On a micro servo's circuit board, one part must hold a motor, a leadscrew and its slider in line, in damp air, 100,000 times a year. From the middle of the board's top (X along the screw, mm), the motor's axis is at Y -2.45, Z 2.4, its 4.0 can running back 7.3 from X -7.4 behind a 2.5 nose; the screw's axis is at Y 1.75, Z 2.4, with journals of 1.02 near X -8.2 and 0.6 near X 7.3, a gear hub at X -8.85, and 0.78 N of thrust either way through washers at X 6.8 (1.3 across, 0.1 thick) and X 7.7. The slider, 4.4 long, travels 9.1 about X -0.55, with a foot 2.6 wide to Z 1.47, a body 1.9 wide to Z 3.25 and a 0.9 fin above; the board offers screw holes of 1.0 at (-7.1, 4.55), (6.8, 4.55), (-7.1, -5.1), (-0.3, -5.1) and locating holes of 0.65 at (-3.9, -4.58) and 0.6 at (7.25, 3.0). The board's own mounting screws, with heads of 2.0, stand at (±6.9, ±6.9).

Both axes have to keep their distance, so guide and motor cradle are one PA12 moulding, tough enough for hoops that stretch over the can. Two hoops, 1.4 mm wide and 0.45 thick, close on a 3.95 mm seat; arched crowns let them give, and a front lip stops the can. Their 0.05 mm of grip does not last: nylon creeps, and damp PA12 opens the seat by about 0.015 mm. A spot of cyanoacrylate in each arch, between crown and can, then holds the motor. A window under each hoop lets the mould's core form it. The windows are cut after the lugs, whose roots and the strip between them would otherwise fill 0.1 to 0.15 mm of each again and catch the core. Each window is 3.95 mm wide, but 4.15 mm over its last 0.1 mm, because the hoop's lead-in reaches 0.1 mm further out there on each side. That width all along would take 0.1 mm from the 0.45 mm of rail under the hoop's foot.

The guide is open below. Its way is 2.7 mm wide for the foot, then steps in to ledges at Z 1.5 that hold the foot down. A 1.1 mm slot passes the fin. The way is 14.7 mm long, so the end walls stop the slider 0.6 mm beyond its travel.

The 0.9 mm back wall takes thrust on both faces, with a pocket for the inner washer. The front wall ends 0.35 mm short of the gear's hub. Over the guide's length damp PA6 would take about 0.25 mm of that; PA12 takes about 0.06 mm. Bearings are reamed in line to 1.05 and 0.65 mm. Four lugs have 0.65 mm pilots for 0.8 mm thread-forming screws, and two 0.55 mm dowels locate the board. If it were round, the cradle's front lug would clear the head of the mounting screw beside it by only 0.01 mm, less than a moulding can hold. So that lug has a flat 0.1 mm deep facing the screw; it opens the gap to 0.1 mm and leaves 0.375 mm of wall beside the pilot.

In damp air PA6 grows too much for that board. The dowels, 13.5 mm apart, would spread by about 0.21 mm, and their holes give 0.075; the furthest screws, 16.9 mm apart, would spread by 0.26 mm in holes that give 0.2. So the frame is PA12, which grows about a quarter as much: some 0.05 mm between the dowels and 0.07 between the screws, and the holes have room for both. The designer of the two gears is asked to make them of PA12 too: over the 4.2 mm between the axes, gears of PA6 would outgrow the frame by 0.05 mm. With 0.05 mm of play in the centres, that takes 0.07 mm from a backlash of 0.06, and the teeth jam.

CAD program (build123d, mm):

```python
"""Frame, moulded in PA12: damp PA6 would outgrow the holes in the board."""

from math import radians, tan
from build123d import *

DRAFT = 0.5
LEAD_IN, EDGE_BREAK = 0.1, 0.05
BLEND_R, CORNER_R = 0.3, 0.15
MODULE = 0.2
PINION_TEETH, GEAR_TEETH = 9, 33
CENTRES = MODULE * (PINION_TEETH + GEAR_TEETH) / 2  # the bearings are reamed in a jig that locates in the motor's seat, within 0.02
AXIS_H = 2.4
SCREW_Y = 1.75
MOTOR_Y = SCREW_Y - CENTRES
GUIDE_X, GUIDE_L, GUIDE_W, GUIDE_H = -0.4, 16.2, 3.9, 3.8
GUIDE_TOP_R, GUIDE_END_R = 0.9, 0.55
FRONT_WALL, BACK_WALL = 0.6, 0.9
SLOT_W, SLOT_R = 1.1, 0.3
GUIDE_FRONT, GUIDE_BACK = GUIDE_X - GUIDE_L / 2, GUIDE_X + GUIDE_L / 2
SLOT_L = GUIDE_L - FRONT_WALL - BACK_WALL
SLOT_X = GUIDE_FRONT + FRONT_WALL + SLOT_L / 2
FOOT_WAY_W, FOOT_WAY_H = 2.7, 1.5
BODY_WAY_W, BODY_WAY_H, BODY_WAY_R = 2.1, 3.35, 0.5
FRONT_BEARING, BACK_BEARING = 1.05, 0.65  # reamed in line
FUNNEL_D = 0.8  # it leads the screw's tip into the back bearing
CRADLE_FRONT, CRADLE_BACK = -8, 0
HOOP_XS, HOOP_W, HOOP_T = (-5.8, -2.0), 1.4, 0.45
CROWN_W, CROWN_RISE, CROWN_SLOPE, CROWN_R = 0.7, 0.3, 55, 0.25  # the arch that lets a hoop stretch
SADDLE_T, RAIL_T = 0.6, 0.6
CAN_D, HOOP_GRIP = 4, 0.05
SEAT_R = (CAN_D - HOOP_GRIP) / 2
RAIL_Y = MOTOR_Y - SEAT_R - HOOP_T
LUG_D, LUG_H, LUG_INSET = 1.6, 2, 0.9
GUIDE_LUG_Y, CRADLE_LUG_Y = 4.55, -5.1  # a mounting screw's head of 2.0 seats beside each lug but the cradle's back one
LUG_FLAT = 0.1  # depth of the flat on the cradle's front lug, which would clear that head by only 0.01 if it were round
FRONT_LUG_X = CRADLE_FRONT + LUG_INSET  # the guide's front lug stands 0.5 further in, to leave the board an edge round its screw
GUIDE_LUGS = [(FRONT_LUG_X, GUIDE_LUG_Y), (GUIDE_BACK - LUG_INSET, GUIDE_LUG_Y)]
CRADLE_LUGS = [(FRONT_LUG_X, CRADLE_LUG_Y), (-0.3, CRADLE_LUG_Y)]
LUGS = GUIDE_LUGS + CRADLE_LUGS
DOWEL_D = 0.55
DOWEL_L = 0.6
DOWELS = [(sum(HOOP_XS) / 2, RAIL_Y + RAIL_T / 2), (GUIDE_BACK - BACK_WALL / 2, SCREW_Y + FOOT_WAY_W / 2 - LEAD_IN)]
FIX_PILOT = 0.65
WASHER_T = 0.1
POCKET_W = 1.35
INNER_WASHER_X = GUIDE_BACK - BACK_WALL
SLIDER_EDGE_R = 0.1
MOTOR_X = -7.4
CAN_L = 7.3
NOSE_STEPS = [(2.5, 0.6), (1.7, 1.1)]  # diameter, and how far it stands out
CAP_OUT = 0.4
UP = (Align.CENTER, Align.CENTER, Align.MIN)
DOWN = (Align.CENTER, Align.CENTER, Align.MAX)
STANDING = (Align.CENTER, Align.MIN)


def slider_way():
    """The room in the guide: a wide way for the foot, a narrower one for the body, the slot, and the inner washer's pocket, which is open below."""
    with BuildPart() as way:
        with BuildSketch():
            with Locations((SLOT_X, SCREW_Y)):
                Rectangle(SLOT_L, BODY_WAY_W + 2 * BODY_WAY_H * tan(radians(DRAFT)))
        extrude(amount=BODY_WAY_H, taper=DRAFT)
        fillet(way.edges().filter_by(Axis.X).group_by(Axis.Z)[-1], BODY_WAY_R)
        with BuildPart() as foot_way:
            with Locations((SLOT_X, SCREW_Y)):
                Box(SLOT_L, FOOT_WAY_W, FOOT_WAY_H, align=UP)
            fillet(foot_way.edges().filter_by(lambda e: e.center().Z > 0 and abs(e.center().Y - SCREW_Y) > BODY_WAY_W / 2), SLIDER_EDGE_R)
        with BuildSketch(Plane.XY.offset(BODY_WAY_H)):
            with Locations((SLOT_X, SCREW_Y)):
                RectangleRounded(SLOT_L, SLOT_W, SLOT_R)
        extrude(amount=GUIDE_H - BODY_WAY_H)
        with BuildSketch(across_screw(INNER_WASHER_X)):
            Circle(POCKET_W / 2)
            Rectangle(POCKET_W, AXIS_H, align=(Align.CENTER, Align.MAX))
        extrude(amount=WASHER_T, both=True)
    return way.part


def hoop_outline(wall):
    """The upper half of the motor's seat with the arch at its crown, grown by wall."""
    top = SEAT_R + CROWN_RISE + wall
    half = CROWN_W / 2 + wall * tan(radians(CROWN_SLOPE / 2))
    foot = half + SEAT_R / 2 / tan(radians(CROWN_SLOPE))
    with BuildSketch() as outline:
        Circle(SEAT_R + wall)
        Polygon((foot, top - SEAT_R / 2), (half, top), (-half, top), (-foot, top - SEAT_R / 2), align=None)
        fillet(outline.vertices().filter_by(lambda v: v.Y > SEAT_R / 2), CROWN_R)
        Rectangle(2 * top, top, align=STANDING, mode=Mode.INTERSECT)
    return outline.sketch


def across_motor(x):
    return Plane.YZ.offset(x).shift_origin((x, MOTOR_Y, AXIS_H))


def across_screw(x):
    return Plane.YZ.offset(x).shift_origin((x, SCREW_Y, AXIS_H))


def hoop_mouth(x):
    """The chamfer that leads the motor into the hoop at x."""
    with BuildPart() as mouth:
        with Locations(across_motor(x + HOOP_W / 2)):
            Cone(SEAT_R - LEAD_IN, SEAT_R + LEAD_IN, 2 * LEAD_IN, align=DOWN)
        with Locations((x, MOTOR_Y, AXIS_H)):
            Box(2 * HOOP_W, 2 * CAN_D, CAN_D, align=UP, mode=Mode.INTERSECT)
    return mouth.part


def cradle_tunnels():
    """The room under the saddles' flanks, between rail and guide."""
    with BuildPart() as tunnels:
        with BuildSketch(across_motor(MOTOR_X)) as section:
            with Locations((0, -AXIS_H)):
                Rectangle(2 * (SEAT_R + HOOP_T - RAIL_T), AXIS_H, align=STANDING)
            Circle(SEAT_R + SADDLE_T, mode=Mode.SUBTRACT)
            fillet(section.vertices().group_by(Axis.Y)[-1], CORNER_R)
        extrude(amount=CRADLE_BACK - MOTOR_X)
    return tunnels.part


wall_y = SCREW_Y - GUIDE_W / 2
with BuildPart() as frame:
    # Guide
    with BuildSketch():
        with Locations((GUIDE_X, SCREW_Y)):
            Rectangle(GUIDE_L, GUIDE_W)
    extrude(amount=GUIDE_H, taper=DRAFT)
    fillet(frame.edges().filter_by(Axis.X).group_by(Axis.Z)[-1], GUIDE_TOP_R)
    fillet(frame.edges().filter_by(lambda e: abs(e.center().X - GUIDE_X) > SLOT_L / 2 and e.center().Z > LEAD_IN), GUIDE_END_R)
    # Cradle: a block with the motor's seat, a stop lip in front, and a tunnel under each flank
    with BuildPart():
        with Locations((CRADLE_FRONT, RAIL_Y)):
            Box(CRADLE_BACK - CRADLE_FRONT, wall_y + LEAD_IN - RAIL_Y, AXIS_H, align=Align.MIN)
        with BuildSketch(across_motor(MOTOR_X)):
            Circle(SEAT_R)
        extrude(amount=CRADLE_BACK - MOTOR_X, mode=Mode.SUBTRACT)
        with BuildSketch(across_motor(MOTOR_X)):
            Circle(NOSE_STEPS[0][0] / 2 + LEAD_IN)
        extrude(amount=CRADLE_FRONT - MOTOR_X, mode=Mode.SUBTRACT)
        add(cradle_tunnels(), mode=Mode.SUBTRACT)
    # Lugs, blended into the wall behind them
    for lugs, face_y, way in ((GUIDE_LUGS, SCREW_Y + GUIDE_W / 2, 1), (CRADLE_LUGS, RAIL_Y, -1)):
        (x0, y), (x1, _) = lugs
        root_y = face_y - way * RAIL_T
        with BuildSketch() as plan:
            with Locations(*lugs):
                Circle(LUG_D / 2)
            with Locations(*[(x, (y + root_y) / 2) for x in (x0, x1)]):
                Rectangle(LUG_D, abs(y - root_y))
            with Locations(((x0 + x1) / 2, (face_y + root_y) / 2)):
                Rectangle(x1 - x0, RAIL_T - LEAD_IN)
            fillet(plan.vertices().filter_by(lambda v: x0 < v.X < x1 and abs(v.Y - face_y) < LEAD_IN), min(BLEND_R, abs(y - face_y) - EDGE_BREAK))
        extrude(amount=LUG_H, dir=(0, 0, 1))
    # A flat on the cradle's front lug faces the mounting screw's head
    with Locations((FRONT_LUG_X, CRADLE_LUG_Y - LUG_D / 2)):
        Box(LUG_D, 2 * LUG_FLAT, LUG_H, align=UP, mode=Mode.SUBTRACT)
    # A window under each hoop lets the mould's core reach it; it is cut after the lugs, whose roots would fill part of it again
    with Locations(*[(x, MOTOR_Y) for x in HOOP_XS]):
        Box(HOOP_W, 2 * SEAT_R, AXIS_H, align=UP, mode=Mode.SUBTRACT)
    # Hoops
    for x in HOOP_XS:
        extrude(across_motor(x) * (hoop_outline(HOOP_T) - hoop_outline(0)), amount=HOOP_W / 2, both=True)
        add(hoop_mouth(x), mode=Mode.SUBTRACT)
        # Under the lead-in the window is wider, so that the core can leave
        with Locations((x + HOOP_W / 2, MOTOR_Y)):
            Box(LEAD_IN, 2 * (SEAT_R + LEAD_IN), AXIS_H, align=(Align.MAX, Align.CENTER, Align.MIN), mode=Mode.SUBTRACT)
    with BuildSketch(across_motor(MOTOR_X)):
        Circle(SEAT_R)
    extrude(amount=CAN_L + CAP_OUT + LUG_D, mode=Mode.SUBTRACT)
    with Locations(*LUGS):
        Hole(FIX_PILOT / 2)
        Cone(FIX_PILOT / 2 + LEAD_IN, FIX_PILOT / 2, LEAD_IN, align=UP, mode=Mode.SUBTRACT)
    with Locations(*DOWELS):
        Cylinder(DOWEL_D / 2, DOWEL_L, align=DOWN)
    chamfer(frame.edges().group_by(Axis.Z)[0], LEAD_IN)
    add(slider_way(), mode=Mode.SUBTRACT)
    # Plain bearings in the end walls, each with its lead-in toward the gear end
    with Locations(across_screw(GUIDE_FRONT)):
        Cylinder(FRONT_BEARING / 2, FRONT_WALL + LEAD_IN, align=UP, mode=Mode.SUBTRACT)
        Cone(FRONT_BEARING / 2 + LEAD_IN, FRONT_BEARING / 2, LEAD_IN, align=UP, mode=Mode.SUBTRACT)
    with Locations(across_screw(INNER_WASHER_X + WASHER_T)):
        Cylinder(BACK_BEARING / 2, BACK_WALL, align=UP, mode=Mode.SUBTRACT)
        Cone(FUNNEL_D / 2, 0, FUNNEL_D / 2, align=UP, mode=Mode.SUBTRACT)

result = frame.part
```
